- Two of these fill the space between a fixed axle and a wheel's bearings, one from each side, and hold the wheel in the middle of its beam.
- Axle: 20 mm diameter, does not turn.
- Bearings: bore 25 mm, inner rings 12 mm wide; their outer faces are 52 mm apart. The rings must not be squeezed.
- Beam cheeks: inner faces 72 mm apart. An M12 bolt of class 8.8 at each axle end pulls them together onto the spacers.
- The wheel goes in from below with both spacers already in place, then the axle is pushed through.
- Wheel load about 1,000 N; wet and gritty.
- 4,800 a year.

The bolts' clamp has to pass from cheek to cheek without touching the bearings. Each spacer is therefore a sleeve that goes through its bearing and butts against the other in the wheel's middle.

- **Length 35.6 mm:** the pair measures 71.2 mm, so the wheel slips between the cheeks with 0.8 mm to spare. The bolts then close the gap.
- **Sleeve 24.98 mm:** it slides into the bearing by hand. The bore of 20.25 mm passes the axle.
- **Flange 30 mm, from 26.1 mm outward:** it holds the inner ring sideways, and the pair leaves the bearings 0.2 mm of play.

The sleeve's wall is only 2.4 mm and carries the whole clamp, so I use C45 and not a softer steel. A round part with a bore and one step is turned and drilled from bar. It is zinc plated all over, 8 to 10 µm thick. The sleeve's whole length has to pass through the bearing or sit in it, so it is turned to 24.96 mm first, and the zinc brings it up to 24.98 mm.

The part in build123d (millimetres):

```python
"""Wheel spacer. A flanged sleeve that is pushed through a bearing from outside; the two of a wheel butt in its middle, at z = 0."""

import math
from build123d import *

BEAM_INSIDE = 72
HUB_WIDTH = 52
BEARING = (25, 47, 12)
WHEEL_PLAY, BEARING_PLAY = 0.8, 0.2  # two spacers between the cheeks before the bolts are tightened, and a wheel between their flanges
SPACER_L, SPACER_D, SPACER_BORE, SPACER_FLANGE = (BEAM_INSIDE - WHEEL_PLAY) / 2, BEARING[0] - 0.02, 20.25, 30


def rounded(corners, bows=None):
    """A face through corners (u, v) or (u, v, radius). bows: a point on each edge that is an arc, by the edge's number."""
    with BuildSketch() as face:
        with BuildLine():
            for k, (a, b) in enumerate(zip(corners, corners[1:] + corners[:1])):
                if bows and k in bows:
                    ThreePointArc(a[:2], bows[k], b[:2])
                else:
                    Line(a[:2], b[:2])
        make_face()
        for radius in sorted({corner[2] for corner in corners if corner[2:] and corner[2]}):
            fillet([v for v in face.vertices() if any(c[2:] == (radius,) and math.dist(c[:2], (v.X, v.Y)) < 1e-4 for c in corners)], radius)
    return face.sketch


def turned(profile):
    """The half section (r, z) or (r, z, radius) of a round piece."""
    return Plane.XZ * rounded(profile)


SPACER_SEAT = (HUB_WIDTH + BEARING_PLAY) / 2
SPACER_PROFILE = [(SPACER_D / 2 - 0.5, 0), (SPACER_D / 2, 0.5), (SPACER_D / 2, SPACER_SEAT), (SPACER_FLANGE / 2, SPACER_SEAT), (SPACER_FLANGE / 2, SPACER_L - 1), (SPACER_FLANGE / 2 - 1, SPACER_L)]

with BuildPart() as spacer:
    revolve(turned([(SPACER_BORE / 2, 0), *SPACER_PROFILE, (SPACER_BORE / 2, SPACER_L)]))

result = spacer.part
```
